- Limits how far a swivelling fan head can tilt: 15° up and 15° down.
- Measure outward from the steel band round the fan duct, and sideways from the trunnion's axis.
- The trunnion is 32 mm in diameter and ends 83.5 mm from the band. It turns with the head.
- The fixed yoke plate lies between 86.5 and 94.5 mm. It has a notch that begins 24 mm from the axis and is 30.4 mm high, centred on the level position.
- Worst load: a branch pushes the duct's rim with 300 N at 380 mm, or 114 N·m.
- Outdoors, under spray.
- Two per vehicle, 400 a year.

A finger that travels with the trunnion and reaches into the notch gives both limits with one piece. At 15° its outer corner meets the notch 37.3 mm from the axis, where the 114 N·m becomes 3.05 kN.

I cut it from 10 mm S355 plate. With its outer edge at 40 mm, the half-height needed at 15° is 40 sin 15° + 5 cos 15° = 15.2 mm, which is half the notch.

The nose is 12 mm wide and stands 13 mm beyond the body. The load acts 9 mm out, so it bends at 137 MPa. The body ends 5 mm short of the yoke and cannot rub.

Fixed to the band alone, the body would be a 90 mm cantilever at about 690 MPa. So its inner edge lies at 16 mm, against the trunnion, and is welded along it as well as to the band.

The model, in build123d:

```python
"""Aim stop. It lies along the trunnion; x runs out from the band, y away from the trunnion's axis. Its nose reaches into the yoke's notch."""

from build123d import *

ARCH_R = 410
DUCT_R = 296
DUCT_T = 1.5
DUCT_OUT = DUCT_R + DUCT_T
BAND_T = 3
AIM_STOP_T = 10
AIM_NOSE = (28, 40)
FRICTION_T = 3
ARCH_SECTION = (30, 80, 2)
YOKE_T = 8
YOKE_OUT = ARCH_R - ARCH_SECTION[0] / 2
TRUNNION_END = YOKE_OUT - YOKE_T - FRICTION_T
TRUNNION_D = 32
TRUNNION_LONG = TRUNNION_END - DUCT_OUT - BAND_T


def outline(points, radius=0, plane=Plane.XY):
    """A closed figure with round corners; its face looks along the plane's normal."""
    turn = sum(a[0] * b[1] - a[1] * b[0] for a, b in zip(points, [*points[1:], points[0]]))
    with BuildSketch(plane, mode=Mode.PRIVATE) as figure:
        Polygon(*(points if turn > 0 else points[::-1]), align=None)
        if radius:
            fillet(figure.vertices(), radius)
    return figure.sketch


near, far = AIM_NOSE
body, nose = TRUNNION_LONG - 2, YOKE_OUT - DUCT_OUT - BAND_T
with BuildPart() as stop:
    extrude(outline([(0, TRUNNION_D / 2), (body, TRUNNION_D / 2), (body, near), (nose, near), (nose, far), (0, far)]), amount=AIM_STOP_T)

result = stop.part
```
